We need 200,000 paint needles a year for an airbrush that sprays through a 0.3 mm opening. Take the nozzle's mouth as datum: behind it the nozzle's bore is a conical seat that widens from 0.3 to 0.348 mm over the first 0.4, then 0.5 mm wide to 1.3, 0.7 to 2.2 and 1.0 to 7.1, followed by a 1.6 mm tube. A packing with a 1.2 mm hole grips the needle from 36.3 to 38.3, and a collet with a 1.25 mm bore clamps it up to 97.5 behind the mouth; its nut ends at 99. The needle must shut the mouth, then open it gradually as it draws back 2.3 mm. Ahead of the mouth a guard covers 2.5 mm, and at the tail there is room to 122.9 with the needle forward and to 125.2 with it drawn back. The user pulls the needle out by its tail to clean off paint and thinner.

Drawn stainless spring wire, 1.2 mm thick, is hard, straight and proof against the thinners. It fits the packing and collet as drawn.

The point grows from 0.04 to 0.6 mm over 4.7 mm, which is the slope of the nozzle's seat. It is 0.3 mm thick 2.2 mm behind its end, so it stands 2.2 mm out of the mouth, inside the guard. Drawing it back therefore enlarges the opening over nearly the whole 2.3 mm.

If that cone ran on to full thickness, the needle would be about 1.15 mm thick at the nozzle's rear and jam in its 1.0 mm bore. A slower taper takes over at 0.6 mm and reaches 1.2 mm only 20 mm from the point. There it is 0.78 mm thick at the nozzle's rear.

The point is turned close to the collet, the long taper is ground, and both are polished. At 123 mm the needle leaves about 22 mm behind the nut to pull on.

The part in CadQuery (millimetres):

```python
"""Needle: Z runs from its tip, which lies 2.2 mm ahead of the nozzle's mouth when shut, to its tail."""

import cadquery as cq

NEEDLE_D, NEEDLE_L, NEEDLE_TAPER = 1.2, 123, 20
TIP_D, POINT_D, POINT_L = 0.04, 0.6, 4.7
NEEDLE = [(TIP_D, 0), (POINT_D, POINT_L), (NEEDLE_D, NEEDLE_TAPER), (NEEDLE_D, NEEDLE_L)]


def turned(outline):
    """The solid that an outline sweeps about Z."""
    corners = [(0, outline[0][1]), *outline, (0, outline[-1][1])]
    return (
        cq.Workplane("XZ")
        .polyline([(d / 2, z) for d, z in corners])
        .close()
        .revolve(360, (0, 0, 0), (0, 1, 0))
    )


needle = turned(NEEDLE)

result = needle
```
